An upper plate is needed for each joint of an indoor snake robot, to carry a vertical gear motor and the top end of the joint shaft. From the shaft axis, x forward, it takes a bush of 14 mm outside and 5 mm body from below at (0, 0), the motor's 18 mm pilot at (25.6, 0) with four M3 at (15.1, ±18.2) and (36.1, ±18.2), 4 mm dowels at (48, ±19), M4 screws at (48, ±29) and (4, ±33), and M3 threads for a sheet tower at (15, ±30). A gear turns 2 mm below it, a cross bar stands at x = 60, the next segment's flat bar swings 37° to each side at 23 mm behind the axis, lifting the robot puts 3 kN in-plane between bush and dowels, the body is 80 mm wide, and 20 are made a year.

Two things shape this plate: the gear centre distance of 25.6 mm and the bar that swings behind it. It is 6061-T6, laser-cut, with the bush seat and motor pilot bored and the dowel holes reamed in one set-up so that their distances don't depend on re-clamping. The dowels hold the top of the joint shaft in line with its lower end, and a 4 mm hole left as the laser cuts it is too rough and tapered for that.

The 5 mm thickness matches the bush body. Across the pilot hole 62 mm of width remains, so 3 kN gives 3,000 / (62 x 5) = 10 MPa.

The rear end is an arc of 21.5 mm radius about the joint, running into two straight edges set at 37°. When the next bar reaches its stop it lies parallel to one of these edges, 1.5 mm away, and the plate keeps as much area as the swing allows. The motor screws are countersunk from below, which keeps their heads out of the shallow gear space. The front edge stops 0.2 mm short of the cross bar.

The part in CadQuery (millimetres):

```python
"""Deck."""

import math
import cadquery as cq

STOP_ANGLE = 37
LEAD_IN = 0.3
CLEARANCE = {3: 3.4, 4: 4.5}  # ISO 273 holes by thread
SINK_D = 6.8  # for ISO 10642 M3
PLATE = 5
BODY_W, FRONT_X = 80, 60  # width of deck, cross bar and tower; the tower's face
CORNER_R = 2
DECK_TAIL, DECK_PLAY = 21.5, 0.2
POST_X = 4
POST_Y = 33
POSTS = [(POST_X, POST_Y), (POST_X, -POST_Y)]
DOWEL_D = 4
DOWELS = [(48, 19), (48, -19)]
DECK_SCREWS = [(48, 29), (48, -29)]
BUSH_BORE = 12
BUSH_WALL = 1
HOUSING_D = BUSH_BORE + 2 * BUSH_WALL
MODULE = 0.8
PINION_TEETH = 16
GEAR_TEETH = 48
MOTOR_X = MODULE * (PINION_TEETH + GEAR_TEETH) / 2
PILOT_D = 18
MOTOR_PCD = 42
MOTOR_HOLES = [(MOTOR_PCD / 2 * math.cos(math.radians(a)), MOTOR_PCD / 2 * math.sin(math.radians(a))) for a in (60, 120, 240, 300)]
MOTOR_SCREWS = [(MOTOR_X + x, y) for x, y in MOTOR_HOLES]
TOWER_SCREWS = [(15, 30), (15, -30)]  # rear of the feet; the deck screws hold their front


def both_sides(half):
    """The corners of an outline that is symmetric about x, from those of its left half."""
    return [*half, *[(x, -y) for x, y in reversed(half) if y]]


def deck_plate():
    """Its rear edges lie parallel to the next cross bar when that meets a stop."""
    sin, cos = math.sin(math.radians(STOP_ANGLE)), math.cos(math.radians(STOP_ANGLE))
    corner = (BODY_W / 2 * sin - DECK_TAIL) / cos
    return (
        cq.Workplane("XY")
        .polyline(both_sides([(FRONT_X - DECK_PLAY, BODY_W / 2), (corner, BODY_W / 2), (-DECK_TAIL / cos, 0)]))
        .close()
        .extrude(PLATE)
        .edges("|Z").edges("<X").fillet(DECK_TAIL)
        .edges("|Z").filter(lambda e: e.Center().x > 0).fillet(CORNER_R)
    )


deck = (
    deck_plate()
    .faces("<Z").workplane(origin=(0, 0, 0))
    .pushPoints([(0, 0)]).cskHole(HOUSING_D, HOUSING_D + 2 * BUSH_WALL, 90)  # seat of the upper bush
    .pushPoints(DOWELS).cskHole(DOWEL_D, DOWEL_D + 2 * LEAD_IN, 90)
    .pushPoints([(MOTOR_X, 0)]).hole(PILOT_D)
    .pushPoints(DECK_SCREWS + POSTS).hole(CLEARANCE[4])
    .pushPoints(TOWER_SCREWS).hole(3)
    .pushPoints(MOTOR_SCREWS).cskHole(CLEARANCE[3], SINK_D, 90)
)

result = deck
```
